Two places on the breaker arm need the same part: it holds one end of a fixed 80 mm pin in a fork, at the boom's foot and at the elbow. The pin is kept from turning at its other end.

- At the foot it passes through a 30 mm S355 cheek, at the elbow through a 35 mm stack of S355 plates.
- Its inner end is the running face for a thrust washer 160 mm across. It must stand 0.5 mm proud of the plate on that side.
- Outside the plate there is 50 mm of free room.
- Worst load is 330 kN across the pin, when the lift cylinders stall at relief pressure. It comes with shocks from the hammer.

Dusty and wet. Two per machine make 80 a year.

In the bare 30 mm cheek, 330 kN on an 80 mm pin would press with 138 MPa, and blows would soon hammer the hole oval. A ring 60 mm long halves that to 69 MPa. It stands 29.5 mm out of the cheek, or 24.5 mm out of the elbow's plates, so one length suits both forks and fits the room.

The outside is 170 mm. The end face then covers the whole 160 mm washer, and 45 mm of wall carries the load out to a long ring seam.

It is a plain ring of S355, turned from hollow bar and welded into the plates. The 80 mm bore and the end faces are finished afterwards, in line with the partner across the fork; otherwise the pin would not pass through both. As the pin is kept at its other end, this ring needs no threads.

The model, in build123d:

```python
"""Fork boss."""

import math
from collections import defaultdict, namedtuple
from build123d import *

EDGE = 1  # lead-in on bores and shaft ends
Pivot = namedtuple("Pivot", "seat bush boss fork")
PIVOT = {80: Pivot(95, 80, 160, 170), 70: Pivot(85, 70, 130, 150)}
FORK_BOSS = 60
KEEPER_PITCH = 60
KEEPER_EDGE = 20
KEEPER_BITE = 8
DOWN = (0, 0, -1)
ON_FACE = (Align.CENTER, Align.CENTER, Align.MIN)
TWIST_DRILL = 25
COARSE = {6: 1, 8: 1.25, 10: 1.5, 12: 1.75, 14: 2, 16: 2, 20: 2.5, 24: 3}
Drilling = namedtuple("Drilling", "at along d depth blind pitch thread", defaults=(False, 0, 0))


def tapped(at, way, d, thread, pitch=None, depth=None):
    """A blind thread, drilled three pitches further unless it goes on as a passage."""
    pitch = pitch or COARSE[d]
    return Drilling(at, way, d, depth or thread + 3 * pitch, True, pitch, thread)


def polar(r, angle, centre=(0, 0)):
    return centre[0] + r * math.cos(math.radians(angle)), centre[1] + r * math.sin(math.radians(angle))


def heading(a, b):
    return math.degrees(math.atan2(b[1] - a[1], b[0] - a[0]))


def along(a, b, run, aside=0):
    """The point `run` from a toward b, and `aside` to the left of that line."""
    return polar(aside, heading(a, b) + 90, polar(run, heading(a, b), a))


def belt(posts, closed=True):
    """Lines and arcs round posts: (x, y) is a corner, (x, y, r) a circle that is passed turning left, or right if r < 0."""
    posts = [(*p, 0)[:3] for p in posts]
    runs = []
    for a, b in zip(posts, posts[1:] + posts[:closed]):
        way = heading(a, b) - math.degrees(math.asin((b[2] - a[2]) / math.dist(a[:2], b[:2])))
        runs.append((polar(a[2], way - 90, a), polar(b[2], way - 90, b), way))
    edges = []
    for k, (start, end, way) in enumerate(runs):
        edges.append((start, end))
        post = posts[(k + 1) % len(posts)]
        if post[2] and (closed or k + 1 < len(runs)):
            next_start, _, next_way = runs[(k + 1) % len(runs)]
            turn = (next_way - way) % 360 - 360 * (post[2] < 0)
            edges.append((end, polar(post[2], way + turn / 2 - 90, post), next_start))
    return edges


def draw(edges):
    """A sketch bounded by lines (two points) and arcs (three)."""
    with BuildSketch() as sketch:
        add(Face(Wire([Edge.make_line(*edge) if len(edge) == 2 else Edge.make_three_point_arc(*edge) for edge in edges])))
    return sketch.sketch


def outline(posts):
    return draw(belt(posts))


def drill(holes):
    """Cuts holes in the part being built; a blind one ends in the drill's point, or flat if it is too wide for a twist drill."""
    patterns = defaultdict(list)
    for hole in holes:
        patterns[hole[2:]].append(Plane(hole.at, z_dir=hole.along))
    for (d, depth, blind, pitch, thread), mouths in patterns.items():
        r = (d - pitch) / 2
        wall = [(d / 2, 0), (d / 2, depth)] if thread in (0, depth) else [(d / 2, 0), (d / 2, thread), (r, thread), (r, depth)]
        section = Plane.XZ * outline([(0, 0), *wall, (0, depth + (blind and 2 * r <= TWIST_DRILL) * r / math.tan(math.radians(59)))]).face()
        with Locations(*mouths):
            add(Solid.revolve(section, 360, Axis.Z), mode=Mode.SUBTRACT)


def ring_about_z(points, mode=Mode.ADD, roots=()):
    """Revolves a section of (r, z) in the part being built; roots are (corner, radius)."""
    points = [p for k, p in enumerate(points) if p[0] or points[k - 1][0] or points[(k + 1) % len(points)][0]]
    with BuildSketch(Plane.XZ) as section:
        Polygon(*points, align=None)
        for corner, radius in roots:
            fillet(section.vertices().sort_by_distance(corner)[0], radius)
    revolve(section.sketch, axis=Axis.Z, mode=mode)


def finished(builder, **features):
    """The built part, with the features that its maker needs to know."""
    part = builder.part
    part.features = {"holes": (), **features}
    return part


def contour(steps, edge):
    """(r, z) along steps of (d, length), or (d, d, length) for a cone; both ends chamfered by edge (negative in a bore)."""
    points, z = [], 0
    for step in steps:
        for point in ((step[0] / 2, z), (step[-2] / 2, z + step[-1])):
            if point not in points[-1:]:
                points.append(point)
        z += step[-1]
    if edge and len(steps[0]) == 2 and steps[0][0]:
        points[:1] = [(points[0][0] - edge, 0), (points[0][0], abs(edge))]
    if edge and len(steps[-1]) == 2 and steps[-1][0]:
        points[-1:] = [(points[-1][0], z - abs(edge)), (points[-1][0] - edge, z)]
    return points


def turned(outside, inside=None, edge=EDGE, holes=(), flats=(), roots=()):
    """A round piece on z = 0: steps outside and in the bore, then flats (y, z0, z1: all beyond y goes) and holes."""
    outer = contour(outside, edge)
    inner = contour(inside, -edge) if inside else [(0, 0), (0, outer[-1][1])]
    with BuildPart() as piece:
        ring_about_z([*outer, *inner[::-1]], roots=roots)
        for y, z0, z1 in flats:
            size = 2 * max(r for r, _ in outer)
            with Locations((0, y + math.copysign(size / 2, y), z0)):
                Box(size, size, z1 - z0, align=ON_FACE, mode=Mode.SUBTRACT)
        drill(holes)
    return finished(piece, outer=outer, inner=inner if inside else None, holes=holes, flats=flats)


def keeper_holes(centre, d, toward):
    """Where the two bolts of a keeper stand beside a pin."""
    return [along(centre, polar(1, toward, centre), d / 2 - KEEPER_BITE + KEEPER_EDGE, way * KEEPER_PITCH / 2) for way in (1, -1)]


d = 80
length = FORK_BOSS
keeper = False

holes = [tapped((*p, length), DOWN, 12, 24) for p in keeper_holes((0, 0), d, 90)] if keeper else []

result = turned([(PIVOT[d].fork, length)], [(d, length)], holes=holes)
```
